A drone's camera gimbal rides on rubber balls that keep out the rotors' shaking. This part is the fixed seat under the balls.

Angles are about the gimbal's upright axis, with 90° pointing to the craft's rear. All points lie on a 51 mm radius.
- Twelve balls stand at 20, 60, 80, 100, 120, 160, 200, 240, 260, 280, 300 and 340°. Each snaps in by a neck 6 mm in diameter and 2 mm long.
- Four M3 pillars from the shelf above hold the part at 0, 40, 140 and 180°. There is no shelf further forward.
- Two spare M3 points are wanted at 220 and 320°.
- The gimbal's 40 mm drum hangs through the middle and sways on the balls without touching.
- The balls carry 0.6 kg, and six times that weight in a hard landing.
- Yearly need: 150.

The balls' necks call for a plate exactly 2 mm thick, so this is a flat ring, drilled and routed from 2 mm phenolic laminate.

Its opening is 72 mm across, which leaves 16 mm all round the drum for sway. The outside is 116 mm, with 4 mm of material beyond each ball's hole. Between them lies a band 22 mm wide. The twelve ball holes are 6 mm, and the six screw holes 3.4 mm.

The front half has no pillars and sticks out like a shelf. In a hard landing its six balls press with about 18 N, on average 37 mm ahead of the line through the side pillars. Two bands carry that moment, each 18.6 mm wide beside its screw hole: 18 × 37 / 24.8 mm³ = 27 MPa. The laminate stands that, so the ring needs no rib or extra pillar.

The model, in CadQuery:

```python
"""Damper ring."""

import math
import cadquery as cq


def sin(degrees):
    return math.sin(math.radians(degrees))


def cos(degrees):
    return math.cos(math.radians(degrees))


def ring_of(radius, count, first=0):
    return [(radius * cos(first + 360 * k / count), radius * sin(first + 360 * k / count)) for k in range(count)]


CLEAR = {2.2: 2.6, 2.5: 2.9, 3: 3.4, 4: 4.5, 5: 5.5}
DAMPER_D = 116
DAMPER_T = 2
BALL_NECK = 6
DAMPER_RING = ring_of(51, 18)
GIMBAL_POSTS = [DAMPER_RING[k] for k in (0, 2, 7, 9, 11, 16)]  # the last two are spare fixing points
BALLS = [p for p in DAMPER_RING if p not in GIMBAL_POSTS]


def make_damper_ring():
    return (
        cq.Workplane("XY")
        .circle(DAMPER_D / 2)
        .circle(36)
        .pushPoints(BALLS)
        .circle(BALL_NECK / 2)
        .pushPoints(GIMBAL_POSTS)
        .circle(CLEAR[3] / 2)
        .extrude(DAMPER_T)
    )


result = make_damper_ring()
```
